An encoder at the rear of a servo motor needs a lid that keeps out dust and splashes, shields its signals and holds its cable. Distances are from the flat bracket face that the lid closes on.

- Bracket: round pilot, radius 28 mm, 2.5 mm high, with a notch 10 mm wide round each screw; four M3 threads 7.6 mm deep at radius 29.5 mm, at 45° and every 90° on.
- Gasket: 1 mm rubber inside radius 31.4 mm, to be squeezed to 0.8 mm and no further.
- Contents: a base of radius 26 mm up to 5.5 mm, a board of radius 25.5 mm up to 26.1 mm, then a plug and a turn of cable within radius 25 mm, up to 57 mm.
- Cable gland at 90°: M16 × 1.5, thread 8 mm long, collar 21 mm.
- Room: 80 mm long; radius 34 mm over the first 5 mm, where screw heads stand; gland seat at most 40 mm from the axis.
- Air inside reaches 80 °C.
- 6,000 a year.

Shielding and a strong gland thread speak for metal, and the deep cup with its boss speaks for die casting, in A380. A slide forms the boss.

The wall is 2.2 mm at the rim. Draft is 0.7° outside and 1.1° inside, so it thickens toward the 4 mm end. The lid ends 61.8 mm from the bracket, just beyond the cable's turn.

A 25 mm square boss rises to 36 mm above the axis. It gives the gland's collar a flat seat and its 8 mm thread about 8.8 mm of metal.

Four lengthwise lugs carry long M3 screws. Their heads sit in scallops at the far end, where a driver reaches them easily. With 65 mm screws, 6.7 mm of thread engages.

Outside radius 31.4 mm the lugs have feet 0.8 mm high. They meet the bracket metal to metal, so tightening can't crush the gasket further. The feet, the rim and the boss are milled.

CAD program (CadQuery, mm):

```python
"""Encoder cover.

z = 0 is the milled rim, which lies on the squeezed gasket 0.8 above the bracket face.
Z runs away from the bracket, and Y toward the gland.
"""

from math import radians, tan
import cadquery as cq

STOCK = 0.5  # left on a casting's machined faces
DRAFT = 1.5
CLEAR = {3: 3.4, 4: 4.5}  # clearance holes by thread
COVER_L, COVER_R, COVER_DRAFT = 61, 30.4, 0.7
COVER_IN_R, COVER_END, COVER_IN_DRAFT, LUG_IN_R = 28.2, 4, 1.1, 2.9
LUG_CIRCLE_R, LUG_R, LUG_L, LUG_ANGLE = 29.5, 3.9, 57.5, 45
GLAND_BOSS, GLAND_BOSS_H, GLAND_BOSS_BLEND = 25, 36, 1.2
GASKET_SET = 0.8
FOOT_R = 31.4  # beyond it the lugs stand on the bracket and limit the gasket's squeeze
MOUTH_Z = -GASKET_SET - STOCK
GLAND_THREAD = 16


def lean(height, angle=DRAFT):
    """How far a drafted wall moves over its height."""
    return height * tan(radians(angle))


def above(z):
    """A block that takes away everything above z."""
    return cq.Workplane("XY", origin=(0, 0, z)).rect(100, 100).extrude(50)


def at_lugs(solid):
    """A copy of the solid at each lug."""
    return (
        cq.Workplane("XY")
        .polarArray(LUG_CIRCLE_R, LUG_ANGLE, 360, 4)
        .eachpoint(lambda loc: solid.moved(loc), True)
    )


def cover_outside():
    """The cover's outer body: a cup with the gland's boss and four lugs."""
    over = COVER_L + 5
    body = (
        cq.Workplane("XZ")
        .polyline([(0, MOUTH_Z), (COVER_R, MOUTH_Z), (COVER_R - lean(over - MOUTH_Z, COVER_DRAFT), over), (0, over)])
        .close()
        .revolve(360, (0, 0, 0), (0, 1, 0))
    )
    # gland boss, drafted for a slide and blended into the cup
    boss = (
        cq.Workplane("ZX", origin=(0, GLAND_BOSS_H - 11, COVER_L))
        .placeSketch(cq.Sketch().rect(2 * GLAND_BOSS + 0.5, GLAND_BOSS + 0.5).vertices().fillet(1.5))
        .extrude(11 + STOCK, taper=DRAFT)
    )
    body = body.union(boss).cut(above(over))
    body = (
        body.edges()
        .filter(
            lambda e: COVER_R - 6 < e.Center().y
            and e.BoundingBox().ymax < COVER_R
            and COVER_L / 2 < e.Center().z < COVER_L
        )
        .fillet(0.8)
    )
    body = body.cut(above(COVER_L))
    body = body.faces(">Z").edges().filter(lambda e: e.Center().y < GLAND_BOSS_H).fillet(1.5)
    body = body.faces(">Y").edges().fillet(GLAND_BOSS_BLEND)
    # the end stands proud of the lugs, and is scalloped for the screw heads
    lug_h = LUG_L - MOUTH_Z
    lug = cq.Solid.makeCone(LUG_R, LUG_R - lean(lug_h, COVER_DRAFT), lug_h, cq.Vector(0, 0, MOUTH_Z))
    body = body.union(at_lugs(lug))
    body = body.edges("not %LINE").filter(lambda e: e.BoundingBox().zlen > LUG_L).fillet(0.8)
    scallop = cq.Solid.makeCone(3.3, 3.5, COVER_L - LUG_L, cq.Vector(0, 0, LUG_L))
    return body.cut(at_lugs(scallop))


def cover_room():
    """The room inside the cover, with a rib behind each lug."""
    mouth = (
        cq.Sketch()
        .circle(COVER_IN_R)
        .parray(LUG_CIRCLE_R, LUG_ANGLE, 360, 4)
        .circle(LUG_IN_R, mode="s")
        .reset()
        .clean()
        .vertices()
        .fillet(3)
    )
    return (
        cq.Workplane("XY", origin=(0, 0, MOUTH_Z))
        .placeSketch(mouth)
        .extrude(COVER_L - COVER_END - MOUTH_Z, taper=COVER_IN_DRAFT)
        .faces(">Z")
        .edges()
        .fillet(1.5)
    )


cover = cover_outside().cut(cover_room())
# milled: the feet, the rim and the gland's seat
cover = (
    cover.cut(cq.Workplane("XY", origin=(0, 0, -GASKET_SET)).rect(100, 100).extrude(-10))
    .cut(cq.Workplane("XY").circle(FOOT_R).extrude(-GASKET_SET))
    .cut(cq.Workplane("ZX", origin=(0, GLAND_BOSS_H, 0)).rect(200, 100).extrude(10))
)
cover = cover.cut(
    cq.Workplane("XY", origin=(0, 0, MOUTH_Z))
    .polarArray(LUG_CIRCLE_R, LUG_ANGLE, 360, 4)
    .circle(CLEAR[3] / 2)
    .extrude(COVER_L + 5)
)
cover = cover.cut(
    cq.Workplane("ZX", origin=(0, GLAND_BOSS_H, COVER_L - GLAND_BOSS / 2))
    .circle(GLAND_THREAD / 2)
    .extrude(-GLAND_BOSS_H / 2)
)

result = cover
```
